- Keeps the live terminals of a small safety switch, 220 V, away from the earthed steel bracket behind it.
- Datum: centre of the switch's flat side, which is 27.8 mm long (x) and 15.9 mm high (y).
- Two M3 screws clamp switch and bracket together through this part, at (−11.1, 5.15) and (11.1, −5.15). The switch's own holes are 3.1 mm.
- Terminals, 8 mm long, stand out from the +x end and from the −y side. Their edges run 2.7 mm from the plane of the flat side.
- The switch must stay in line with the peg that presses it, so what lies behind it must be thin and even, 0.6 mm at most.
- No load but the clamping; dry indoor air up to 40 °C, some copper hairs.
- One per machine, 1,000 machines a year.

A thin, tough sheet that insulates is all that is needed here: polyester film, 0.5 mm thick. It barely shifts the switch and doesn't creep much under two small screws. Outline and holes are cut in one stroke with a steel-rule die, a cheap tool.

The film measures 39.3 × 27.4 mm and sits off centre on purpose. On the two sides without terminals it reaches 1.5 mm past the switch. On the +x and −y sides it reaches 10 mm, so it runs 2 mm past the ends of the 8 mm terminals. Without it, bare terminals would face the steel across 2.7 mm of air, which a stray copper hair could bridge.

The two holes are 3.1 mm, like those of the switch, so the screws hold the film in place. Their diagonal places, with the uneven rims, show at once if it is put in the wrong way round. The corners have a 2 mm radius.

The part in FreeCAD (millimetres):

```python
"""Switch insulator. Lies between the microswitch's live tabs and the earthed bracket; origin as the switch's."""

import FreeCAD as App
import Part
from FreeCAD import Vector

MICRO_L = 27.8
MICRO_H = 15.9
MICRO_HOLES, MICRO_HOLE_D = ((-11.1, 5.15), (11.1, -5.15)), 3.1
INSULATOR_T, INSULATOR_CORNER = 0.5, 2
INSULATOR_RIM, INSULATOR_SKIRT = 1.5, 10  # beyond the switch's plain sides, and beyond those with tabs

more = INSULATOR_RIM + INSULATOR_SKIRT
corner = Vector(-MICRO_L / 2 - INSULATOR_RIM, MICRO_H / 2 + INSULATOR_RIM - (MICRO_H + more), -INSULATOR_T)
insulator = Part.makeBox(MICRO_L + more, MICRO_H + more, INSULATOR_T, corner)
upright = [e for e in insulator.Edges if e.BoundBox.ZLength > INSULATOR_T / 2]
insulator = insulator.makeFillet(INSULATOR_CORNER, upright)
for x, y in MICRO_HOLES:
    insulator = insulator.cut(Part.makeCylinder(MICRO_HOLE_D / 2, INSULATOR_T + 2, Vector(x, y, -INSULATOR_T - 1)))

result = insulator
Part.show(result)
```
